Needed: a seat between a steel column and the rope head bolted to its front. The datum is the sheaves' height on the column's front face, on the centre line.

- Column: M8 threads on the centre line, 52 mm above and 53 mm below, in an 8 mm wall. Its opening is 34 mm wide and 84 mm high, centred on the datum.
- Head: its flat back stands 22 mm off the column and covers the seat. Four M6 screws enter from the front, 16 mm to each side, 47 mm above and below.
- The head's tail, 32 mm wide and 70 mm high, passes through into the column.
- A guide rail ends 70 mm below the datum.
- Rope: 740 N down at 90 mm in front of the column face, and 740 N down at 32.5 mm behind it.
- Quantity: 60 a year.

The seat has to be fixed to the column first and then disappear under the head. It is milled from 6061-T6 flat bar, 22 mm thick, 50 mm wide and 127 mm high. Its lower edge stays 6 mm above the rail's end.

The window repeats the column's 34 × 84 mm, so the tail passes with 1 mm at each side. That leaves 8 mm bars beside it and room for the screws above and below.

The two M8 screws sit in counterbores 10 mm deep. Their 8 mm heads therefore lie below the face that the head covers. The M6 threads go right through, so both long and short head screws find full thread.

The ropes tilt the seat with 740 × (90 − 32.5) mm = 43 N m. About its lower edge, the upper M8 screw holds that with 43 / 0.116 = 0.37 kN.

The model, in FreeCAD:

```python
"""Head seat. x runs up the column from the sheaves' height."""

import FreeCAD as App
import Part
from FreeCAD import Vector

CLEAR = {4: 4.5, 5: 5.5, 6: 6.6, 8: 9, 10: 11, 12: 13.5}
COUNTERBORE = {4: 8, 5: 10, 6: 11, 8: 14}
HEAD_W = 50
HEAD_TOP = 63
HEAD_FOOT = -64  # 6 above the guide rail's end
MOUNT_Y = 16
MOUNT_HIGH = 47
MOUNT_LOW = -47
SEAT_T, SEAT_SINK, SEAT_SCREWS = 22, 10, (-53, 52)
WINDOW_W, WINDOW_H, WINDOW_R = 34, 84, 5
SEAT_H = HEAD_TOP - HEAD_FOOT
SEAT_TAPS = [(z, s * MOUNT_Y) for z in (MOUNT_LOW, MOUNT_HIGH) for s in (-1, 1)]

block = Part.makeBox(SEAT_H, HEAD_W, SEAT_T, Vector(HEAD_FOOT, -HEAD_W / 2, 0))

window = Part.makeBox(WINDOW_H, WINDOW_W, SEAT_T, Vector(-WINDOW_H / 2, -WINDOW_W / 2, 0))
window = window.makeFillet(WINDOW_R, [e for e in window.Edges if e.BoundBox.ZLength > SEAT_T / 2])
block = block.cut(window)

for x in SEAT_SCREWS:
    block = block.cut(Part.makeCylinder(CLEAR[8] / 2, SEAT_T, Vector(x, 0, 0)))
    block = block.cut(Part.makeCylinder(COUNTERBORE[8] / 2, SEAT_SINK, Vector(x, 0, SEAT_T - SEAT_SINK)))
for x, y in SEAT_TAPS:
    block = block.cut(Part.makeCylinder(6 / 2, SEAT_T, Vector(x, y, 0)))  # M6

result = block
Part.show(result)
```
